- Joins the two slotted side walls of a 25-wafer cassette at its front end and carries the handle. Needed: 80 a year.
- Datum: the wafers' axis, y up.
- The side walls' cross-section, mirrored left and right: inner face at x = 69, down to y = -27, then sloping inward at 45 degrees, 68 from the axis; a foot from x = 43 to 50 at y = -80; an outer slope at 45 degrees, 80 from the axis; back at x = 82; top flange out to x = 89, y = 64 to 68. They are PVDF.
- The side walls must stand at the right span while they are being joined.
- The handle's two legs, each 12 x 12, land on the outer face at x = 0, y = ±44.
- The first wafer's middle is 14.5 behind the wall's outer face.
- A full cassette weighs 1.67 kg and is held out level by the handle.
- Deionised water, nitrogen at up to 100 °C, spinning at 1,800 rpm. Water must drain freely.

The wall has to weld to PVDF side walls and stay clean in hot gas, so it is PVDF too, routed from sheet.

Its outline repeats both side walls' section, so each can be welded along its end. A bar 56 mm high joins them and leaves the space above and below open for water and gas.

The wall is 6 mm thick at the sides. Between them it is 8, and this 2 mm step, 138 mm wide, fits between the side walls' inner faces and sets their span for welding. The first wafer still has about 6 mm of room.

The handle's legs reach beyond the bar, so an upright spine of 30 x 104 mm crosses it and backs both of them. The inside corners at bar and spine have 4 mm radii, which suit a cutter and rinse clean.

CAD program (build123d, mm):

```python
"""Cassette end wall."""

import math
from build123d import *

def cos(angle):
    return math.cos(math.radians(angle))


CASSETTE_END_T = 6
TOOTH_X, COMB_BACK, COMB_TOP, RUNNER_X, RUNNER_W, RUNNER_LOW = 69, 82, 68, 43, 7, -80
TOOTH_VEE, COMB_VEE = 68, 80  # the slopes at 45 degrees, from the wafers' axis
RIM_X, RIM_T = 89, 4  # the top flanges of a high-profile 150 mm carrier, 178 over both
COMB_FILLET = 10
BAR_LOW = -16
END_WALL_H = 56
BAR_FILLET = 4
BAR_STEP = 2
SPINE = (30, 104)
ON = (Align.CENTER, Align.CENTER, Align.MIN)


def block(w, h, z0, z1, place=Location(), mode=Mode.ADD):
    with Locations(place * Pos(0, 0, z0)):
        Box(w, h, z1 - z0, align=ON, mode=mode)


def comb_section(top=COMB_TOP):
    """The cross-section of the right side wall, or comb."""
    inner, outer, heel, under = TOOTH_VEE / cos(45), COMB_VEE / cos(45), RUNNER_X + RUNNER_W, COMB_TOP - RIM_T
    hollows = [(heel, heel - outer), (COMB_BACK, under - (RIM_X - COMB_BACK))]
    with BuildSketch() as section:
        Polygon((RUNNER_X, RUNNER_LOW), (heel, RUNNER_LOW), hollows[0], (COMB_BACK, COMB_BACK - outer), hollows[1], (RIM_X, under), (RIM_X, top), (TOOTH_X, top),
                (TOOTH_X, TOOTH_X - inner), (RUNNER_X, RUNNER_X - inner), align=None)
        fillet([section.vertices().sort_by_distance(corner)[0] for corner in hollows], COMB_FILLET)
    return section.sketch


def cassette_end_blank(bar):
    """The outlines of both combs, joined by a bar of this height; the bar steps in between the combs and sets their span for welding."""
    with BuildSketch() as outline:
        add(comb_section())
        with Locations((0, BAR_LOW)):
            Rectangle(TOOTH_X, bar, align=Align.MIN)
        fillet(outline.vertices().filter_by_position(Axis.X, TOOTH_X - 1, TOOTH_X + 1).sort_by(Axis.Y)[:3], BAR_FILLET)
    extrude(outline.sketch, CASSETTE_END_T)
    with BuildSketch() as step:
        add(outline.sketch)
        with Locations((0, BAR_LOW - BAR_FILLET)):
            Rectangle(TOOTH_X, bar + 2 * BAR_FILLET, align=Align.MIN, mode=Mode.INTERSECT)
    extrude(step.sketch, CASSETTE_END_T + BAR_STEP)
    mirror(about=Plane.YZ)


with BuildPart() as end:  # a bar between the side walls' outlines, crossed by an upright spine
    cassette_end_blank(END_WALL_H)
    block(*SPINE, 0, CASSETTE_END_T + BAR_STEP)
    fillet(end.edges().filter_by(Axis.Z).filter_by(lambda edge: math.isclose(abs(edge.center().X), SPINE[0] / 2)), BAR_FILLET)

result = end.part
```
